Each finger of a stiff hand is held to its own elastic tape by a soft ring between the knuckle and the middle joint. The tapes are 20 mm wide and lie side by side at a pitch of 21.5 mm, so neighbouring rings may not be wider than that. The ring is sewn to the palm face of its tape.

It has to slide over the middle joint, which may be 75 mm round when swollen, and then hold the finger while the tape moves it to and fro. The four fingers together resist with up to 15 N. The tapes are woven elastic, 1 mm thick, and stretch by a third at 2.5 N. A unit has four rings, so 240 are needed a year.

A swollen joint is larger than the finger behind it, so the ring must give. I cut it from the tapes' own woven elastic, 20 mm wide. At 70 mm round inside it passes most joints relaxed, and a third of stretch brings it to 93 mm.

The pitch sets the width. The ring is 21 mm across outside, which leaves 0.5 mm to its neighbour. The rest of the girth goes into height, about 24 mm, with a round top and a flat base.

Both ends of the strip meet on the tape, 0.5 mm apart, and are sewn down there. They don't overlap, so no thick seam presses on the finger. The laser seals the cut ends, and the strip is laid round a form to give every ring the same girth.

The part in FreeCAD (millimetres):

```python
"""Finger loop. Both ends lie on the band, at y = 0."""

import math
import FreeCAD as App
import Part
from FreeCAD import Vector

TAPE_T = 1
LOOP_W, LOOP_H, LOOP_CORNER, LOOP_SEAM = 20, 21, 5, 0.5
LOOP_GIRTH = 70  # inside and unstretched: it passes the middle joint of a man's middle finger


def polar(radius, angle, centre=(0, 0)):
    return Vector(centre[0] + radius * math.cos(math.radians(angle)), centre[1] + radius * math.sin(math.radians(angle)), 0)


def headings(posts):
    """The direction of each straight of a band laid round posts (x, y, radius); a positive radius turns it left."""
    return [math.degrees(math.atan2(b[1] - a[1], b[0] - a[0]) - math.asin((b[2] - a[2]) / math.dist(a[:2], b[:2]))) for a, b in zip(posts, posts[1:])]


def ribbon(posts, thickness):
    """The section of a strip whose middle runs round the posts; the first and last, of radius 0, are its ends."""
    ways = headings(posts)
    sides = []
    ends = []
    for side in (-thickness / 2, thickness / 2):
        runs = [[polar(p[2] + side, way - 90, p) for p in pair] for way, pair in zip(ways, zip(posts, posts[1:]))]
        edges = [Part.LineSegment(*runs[0]).toShape()]
        for post, way, next_way, run, following in zip(posts[1:], ways, ways[1:], runs, runs[1:]):
            turn = (next_way - way) % math.copysign(360, post[2])
            middle = polar(post[2] + side, way - 90 + turn / 2, post)
            edges.append(Part.Arc(run[1], middle, following[0]).toShape())
            edges.append(Part.LineSegment(*following).toShape())
        sides.append(edges)
        ends.append((runs[0][0], runs[-1][1]))
    first, last = [Part.LineSegment(*across).toShape() for across in zip(*ends)]
    inner, outer = sides
    return Part.Face(Part.Wire(outer + [last] + inner[::-1] + [first]))


half, low = (LOOP_H - TAPE_T) / 2, TAPE_T / 2 + LOOP_CORNER
side = (LOOP_GIRTH - math.pi * (half + LOOP_CORNER - TAPE_T)) / 2 - (half - LOOP_CORNER)
posts = [(LOOP_SEAM / 2, TAPE_T / 2, 0), (half - LOOP_CORNER, low, LOOP_CORNER), (0, low + side, half), (LOOP_CORNER - half, low, LOOP_CORNER), (-LOOP_SEAM / 2, TAPE_T / 2, 0)]
loop = ribbon(posts, TAPE_T).extrude(Vector(0, 0, LOOP_W))

result = loop
Part.show(result)
```
